In a pallet shuttle's lift, a crank bearing of 60 × 78 × 10 must be held at y 317, z 74, with y measured from the vehicle's centre line and z from the rail. It brings 4.1 kN. The plate that holds it spans from a partition face at y 211, into which it may be let 2 mm, to a wheel block's face at y 395. A chain runs between y 363 and 393, up to z 75.5. The block passes on 4.4 kN of wheel load, acting at y 470, shared with another plate. A second shaft, 30 across, passes at y 253.4, z 74. The floor is at z 16. When the lift is down, its saddle lies at z 109, with an opening 68 wide centred on y 317, under a strip at z 121. A yoke moves 2 mm beyond the outer face, and its lower end, at z 20 when down and 60 when up, must be sensed. 600 a year.

The chain blocks the straight way to the wheel block, so the plate reaches over it with an ear from z 80 to 107. I make it 19 mm S355. Even if the ear took the whole 4.4 kN alone, the section at the end of its two M8 threads would see 4.4 kN × 92 mm = 405 N m, or about 210 MPa, against a yield of 345. A 6 mm radius eases its root.

The top stays at z 107, 2 mm under the lowered saddle. But the bearing seat reaches z 113, so a crown 64 wide rises through the saddle's opening to z 120. A ring of 45 mm radius leaves 6 mm round the seat at the sides.

The blank is laser-cut, faced to thickness, milled to length, and bored 77.98 for a press fit, 11 deep against a shoulder. The second shaft gets a 34 mm hole. An M12 × 1 thread at y 296, z 27 takes a proximity switch, which the yoke covers only when it is down.

CAD program (OpenSCAD, mm):

```openscad
/*
Switch bulkhead, drawn lying flat: X is y from the centre line, and Y is the height z over the rail.
Z = 0 is the outer face, towards the yoke; the bearing's seat opens in the inner face, on top.
*/

$fn = 96;
FINE = 192;  // facets of the bearing's seat and ring
eps = 0.01;

LEAD_IN = 0.5;
DRILL_POINT = 0.3;
M8_PITCH = 1.25;
B6812_OUTSIDE = 78;
GRIP = 0.02;  // interference of an N7 seat
FRAME_BOTTOM = 16;
SIDE_Y = 435;
PARTITION_Y = 199;
PARTITION_THICK = 12;
BULKHEAD_THICK = 19;
BULKHEAD_TOP = 107;
BULKHEAD_SEAT = 11;
BULKHEAD_RING = 45;
CROWN_HALF = 32;
CROWN_TOP = 120;
CROWN_RADIUS = 4;
GROOVE = 2;
BLOCK_THICK = 40;
BLOCK_LIP = 2;
BLOCK_Y = SIDE_Y - BLOCK_THICK;
EAR_BOTTOM = 80;
EAR_RADIUS = 6;
BULKHEAD_BOLTS = [40, 94];
PARTITION_OUT = PARTITION_Y + PARTITION_THICK;
EAR_BOLTS = [86.5, 100.5];
CRANK_Z = 74;
CRANK_SHAFT_D = 30;
LIFT_Y = 317;
TRACK_Y = 253.4;
WHEEL_SPROCKET_LENGTH = 38;
LANE_SPROCKET_Y = BLOCK_Y + BLOCK_LIP - WHEEL_SPROCKET_LENGTH;
SWITCH_D = 12;
LIFT_SWITCH = [296, 27];
SEAT_THROUGH = 72;

BULKHEAD_FOOT = PARTITION_OUT - GROOVE;
BULKHEAD_CHEEK = LANE_SPROCKET_Y - 3;

module window(x0, x1, y0, y1) {
    translate([x0, y0]) square([x1 - x0, y1 - y0]);
}

module crowned_plate() {
    offset(r = -CROWN_RADIUS) offset(delta = CROWN_RADIUS) {
        window(BULKHEAD_FOOT, BLOCK_Y, FRAME_BOTTOM, BULKHEAD_TOP);
        offset(r = CROWN_RADIUS) offset(delta = -CROWN_RADIUS)
            window(LIFT_Y - CROWN_HALF, LIFT_Y + CROWN_HALF, CRANK_Z, CROWN_TOP);
    }
}

// Fillet between the bearing's ring and the underside of the ear.
module ear_fillet() {
    y = EAR_BOTTOM - EAR_RADIUS;
    x = LIFT_Y + sqrt(pow(BULKHEAD_RING + EAR_RADIUS, 2) - pow(y - CRANK_Z, 2));
    difference() {
        window(BULKHEAD_CHEEK, x, y, EAR_BOTTOM + eps);
        translate([x, y]) circle(EAR_RADIUS);
    }
}

// Its ear reaches over the pair chain to the wheel block.
module bulkhead_outline() {
    difference() {
        union() {
            difference() {
                crowned_plate();
                window(BULKHEAD_CHEEK, SIDE_Y, 0, EAR_BOTTOM);
            }
            translate([LIFT_Y, CRANK_Z]) circle(BULKHEAD_RING, $fn = FINE);
            ear_fillet();
        }
        translate([TRACK_Y, CRANK_Z]) circle(d = CRANK_SHAFT_D + 4);
    }
}

module bearing_seat() {
    r = (B6812_OUTSIDE - GRIP) / 2;
    translate([LIFT_Y, CRANK_Z, 0]) {
        translate([0, 0, -eps])
            cylinder(d = SEAT_THROUGH, h = BULKHEAD_THICK + 2 * eps, $fn = FINE);
        translate([0, 0, BULKHEAD_THICK - BULKHEAD_SEAT])
            cylinder(r = r, h = BULKHEAD_SEAT + eps, $fn = FINE);
        translate([0, 0, BULKHEAD_THICK - LEAD_IN])
            cylinder(r1 = r, r2 = r + LEAD_IN + eps, h = LEAD_IN + eps, $fn = FINE);
    }
}

// Blind tapped hole, going up from its mouth at the origin.
module tap(size, pitch, depth) {
    core = round((size - pitch) * 10 + 0.01) / 10;
    deep = depth + 3 * pitch;
    rotate_extrude()
        polygon([
            [0, -eps], [size / 2, -eps], [size / 2, depth],
            [core / 2, depth], [core / 2, deep], [0, deep + DRILL_POINT * core]
        ]);
}

module bulkhead_holes() {
    for (z = BULKHEAD_BOLTS)
        translate([BULKHEAD_FOOT, z, BULKHEAD_THICK / 2])
            rotate([0, 90, 0]) tap(8, M8_PITCH, 17);
    for (z = EAR_BOLTS)
        translate([BLOCK_Y, z, BULKHEAD_THICK / 2])
            rotate([0, -90, 0]) tap(8, M8_PITCH, 17);
    translate([LIFT_SWITCH[0], LIFT_SWITCH[1], -eps])
        cylinder(d = SWITCH_D, h = BULKHEAD_THICK + 2 * eps);
}

difference() {
    linear_extrude(BULKHEAD_THICK) bulkhead_outline();
    bearing_seat();
    bulkhead_holes();
}
```
